Two folding propeller blades are carried on a drone motor by this piece. Its underside sits on the motor's bell, round a shaft head 10 mm across and 2 mm high, over two M3 threads 11 mm either side of the axis. Each blade turns on an upright 6 mm steel pin, 22 mm from the axis. Its root is 6.5 mm thick with a radius of 7.9 mm round the pin, from which straight flanks taper to a radius of 4 mm centred 20 mm out along the blade. It lies between a 0.5 mm shim and a spring that works in a 0.7 mm gap. A plate above holds the pins' upper ends and takes half the load; the same M3 screws clamp it. At top speed each blade pulls outward with 975 N. Blades must fold 115.5 degrees either way from straight. The drone works in rain and spray, and 80,000 of these pieces are made each year.

The load is half of each blade's pull, 488 N a pin. A 3.5 mm plate gives 488 / (6 x 3.5) = 23 MPa of bearing pressure, which die-cast A380 carries easily. Casting also forms the outline and the two bosses in one shot.

The bosses rise 7.7 mm above the plate, the sum of shim, root and spring gap. The upper plate stands on them, so the screws clamp metal and the blades stay free to swing. At 5.4 mm across, the bosses let the blades fold to 118 degrees and then stop them. At the 115.5 degrees needed, root and boss are 0.13 mm apart. Bosses of 5.6 mm would leave only 0.03 mm there, which the tolerance of a cast boss can use up, so that a blade stops short. The slimmer bosses still have about 1 mm of wall round the screws.

The outline is a dog bone, 60 mm long, 16 mm wide at the pins and 14 mm at the middle. A recess 10.4 mm across and 2.2 mm deep clears the shaft's head. Pin holes are reamed to 5.98 mm for a press fit and placed within 0.05 mm, because the plate above must fit the same two pins. The screw holes are drilled to 3.2 mm.

The part in CadQuery (millimetres):

```python
"""Blade hub."""

import cadquery as cq

DRAFT = 1
PIVOT_R = 22
SHAFT_HEAD_D = 10
BELL_TOP = 42
HUB_T = 3.5
HUB_SCREW_R = 11
SHIM_T = 0.5
ROOT_T = 6.5
POST_D = 6
WAVE_GAP = 0.7
BLADE_Z = BELL_TOP + HUB_T + SHIM_T + ROOT_T / 2
PLATE_Z = BLADE_Z + ROOT_T / 2 + WAVE_GAP


def both_sides(half):
    """An outline's points on +x, and their mirror images."""
    return half + [(-x, y) for x, y in half[::-1] if x]


SHAFT_TOP = BELL_TOP + 2


def dog_bone(reach, wide, waist):
    points = both_sides([(6, -waist), (11, -wide), (reach, -wide), (reach, wide), (11, wide), (6, waist)])
    return (
        cq.Sketch()
        .polygon([*points, points[0]])
        .vertices("not(<X or >X)")
        .fillet(4)
        .reset()
        .vertices("<X or >X")
        .fillet(wide - 0.5)
        .reset()
    )


def hub_casting():
    plate = cq.Workplane("XY").placeSketch(dog_bone(PIVOT_R + 8, 8, 7)).extrude(HUB_T, taper=2)
    shaft_head = cq.Workplane("XY").circle((SHAFT_HEAD_D + 0.4) / 2).extrude(SHAFT_TOP - BELL_TOP + 0.2, taper=3)
    bosses = (
        cq.Workplane("XY", origin=(0, 0, HUB_T))
        .pushPoints([(HUB_SCREW_R, 0), (-HUB_SCREW_R, 0)])
        .circle(5.4 / 2)
        .extrude(PLATE_Z - BELL_TOP - HUB_T, taper=DRAFT)
    )
    return plate.cut(shaft_head).union(bosses)


screw_holes = (
    cq.Workplane("XY")
    .pushPoints([(HUB_SCREW_R, 0), (-HUB_SCREW_R, 0)])
    .circle(3.2 / 2)
    .extrude(PLATE_Z - BELL_TOP)
)
post_holes = (
    cq.Workplane("XY")
    .pushPoints([(PIVOT_R, 0), (-PIVOT_R, 0)])
    .circle((POST_D - 0.02) / 2)
    .extrude(HUB_T)
)

result = hub_casting().cut(screw_holes).cut(post_holes)
```
